One side of a robot's wrist is an open cable room, and this part closes it against spatter and splashes. The room's rim is a flat, rounded outline 546 × 220 mm with a soft 0.5 mm gasket. With the tilt axis as datum, x forward and z up, M6 threads lie at (0, ±93), (80.5, ±46.5), (−140, ±97), (−280, ±101) and (−400, ±99) mm. A 14 mm wall crosses the room at x = −232, level with the rim; a rubber cable gland in it stands slightly proud and must be pressed home. In front of this wall, cables bow up to 25 mm out past the rim; behind it, less than 10 mm. Outside, 42 mm from the rim's face, a clamp for a 48 mm hose bundle stands at x = −270, with M6 screws at z = ±39.5 and a pull of 100 N. The wrist should stay light. 400 a year.

A deep shell with bosses and a cross rib is easily cast. I use A356 aluminium for its low weight, sand cast, with the joint face milled. The sides lean inward toward the top, so the pattern draws. The rib's flanks are about 37 mm deep, and upright ones would tear the sand. They have 1.5° of draft, which widens the rib from 13 mm at the joint to 15 mm at the roof.

Inside, the shell is about 37 mm deep, which clears the cables' 25 mm. The roof is about 5 mm thick, too little for the clamp's threads. Two 26 mm bosses under it therefore give 18 mm of thread depth. They come down to 24 mm from the rim, but stand behind the wall, where the cables bow out less than 10 mm.

A 13 mm rib inside meets the wall at x = −232. It presses the gasket along the wall and squeezes the gland round its cables, so the two halves of the room stay apart.

The rim is 18 mm wide, for gasket and screws together. The ten screw heads sit in 18 mm recesses cut down from above, on about 10 mm of metal, so M6 × 20 screws serve all round although the shell is much taller.

CAD program (CadQuery, mm):

```python
"""Cable cover. The origin lies on the tilt axis, with X forward and Z up; the room's rim is at y = -172, and the cover stands out from it toward -Y."""

import math
import cadquery as cq

STOCK = 3  # on the machined faces of castings
GASKET_GAP = 0.4
CLEARANCE = 6.6  # for M6
HEAD = 10  # ISO 4762, M6


def polar(r, angle):
    return (r * math.cos(math.radians(angle)), r * math.sin(math.radians(angle)))


def side(height):
    """The workplane at a height toward -Y, with X and Z as its own axes."""
    return cq.Workplane("XZ").workplane(offset=height)


def outline(height, circles, inset=0):
    """The taut line round the circles (x, y, radius), anticlockwise."""
    normals = []
    for (ax, ay, ar), (bx, by, br) in zip(circles, circles[1:] + circles[:1]):
        normals.append(math.atan2(by - ay, bx - ax) - math.acos((ar - br) / math.hypot(bx - ax, by - ay)))
    wire = side(height)
    for i, (x, y, r) in enumerate(circles):
        start = normals[i - 1]
        turn = (normals[i] - start) % math.tau
        first, middle, last = (
            (x + (r - inset) * math.cos(start + turn * k / 2), y + (r - inset) * math.sin(start + turn * k / 2))
            for k in range(3)
        )
        wire = wire.lineTo(*first) if i else wire.moveTo(*first)
        wire = wire.threePointArc(middle, last)
    return wire.close().val()


def mound(circles, *levels):
    """A cast form, lofted through levels (height, inset)."""
    return cq.Workplane(obj=cq.Solid.makeLoft([outline(h, circles, inset) for h, inset in levels], True))


CLAMP_REACH = 48 / 2 + 7.5 + 1 + HEAD / 2 + 2  # lined bundle clamp 48
CLAMP_SPOTS = [(-270, -CLAMP_REACH), (-270, CLAMP_REACH)]

CABLE_FACE = 172
CABLE_CHEEK = [(0, 0, 102), (-290, 50, 60), (-398, 62, 46), (-398, -62, 46), (-290, -50, 60)]
CABLE_COVER_SPOTS, CABLE_COVER_RELIEFS = (
    [
        *(polar(93 + out, angle) for angle in (-90, -30, 30, 90)),
        *((x, sign * (z + out)) for x, z in ((-140, 97), (-280, 101), (-400, 99)) for sign in (1, -1)),
    ]
    for out in (0, 3)
)
PARTITION_X, PARTITION_WALL = -232, 14


def cable_cover_skin():
    return (
        mound(CABLE_CHEEK, (CABLE_FACE - STOCK, 0), (184, 1), (214, 14))
        .edges()
        .filter(lambda e: abs(e.Center().y + 184) < 0.01)
        .fillet(8)
        .faces("<Y")
        .edges()
        .fillet(10)
    )


def cable_cover_rooms():
    room = mound(CABLE_CHEEK, (CABLE_FACE - 10, 18), (209, 21)).faces("<Y").edges().fillet(6)
    # the bosses for the clamp's screws
    for x, z in CLAMP_SPOTS:
        boss = cq.Solid.makeCone(
            13, 13 - 18 * math.tan(math.radians(4)), 18, cq.Vector(x, -214, z), cq.Vector(0, 1, 0)
        )
        room = room.cut(cq.Workplane(obj=boss))
    # the rib, with 1.5 degrees of draft: 13 wide at the joint and 15 at the roof
    low, high = PARTITION_WALL / 2 - 0.8, PARTITION_WALL / 2 + 0.5
    rib = (
        cq.Workplane("XY")
        .polyline(
            [
                (PARTITION_X - low, -(CABLE_FACE - 11)),
                (PARTITION_X + low, -(CABLE_FACE - 11)),
                (PARTITION_X + high, -210),
                (PARTITION_X - high, -210),
            ]
        )
        .close()
        .extrude(98, both=True)
    )
    return room.cut(rib)


skin = cable_cover_skin()
rooms = cable_cover_rooms()

# the milled joint face
joint = side(CABLE_FACE - STOCK).center(-170, 0).rect(600, 280).extrude(STOCK + GASKET_GAP)

# the cover's screws, and the reliefs for their heads
reliefs = side(CABLE_FACE + 10).pushPoints(CABLE_COVER_RELIEFS).circle(18 / 2).extrude(35)
clear = side(CABLE_FACE).pushPoints(CABLE_COVER_SPOTS).circle(CLEARANCE / 2).extrude(10)

# M6 for the clamp, tapped through the bosses
tapped = side(214 - 18).pushPoints(CLAMP_SPOTS).circle(6 / 2).extrude(18)

result = skin.cut(rooms).cut(joint).cut(reliefs).cut(clear).cut(tapped)
```
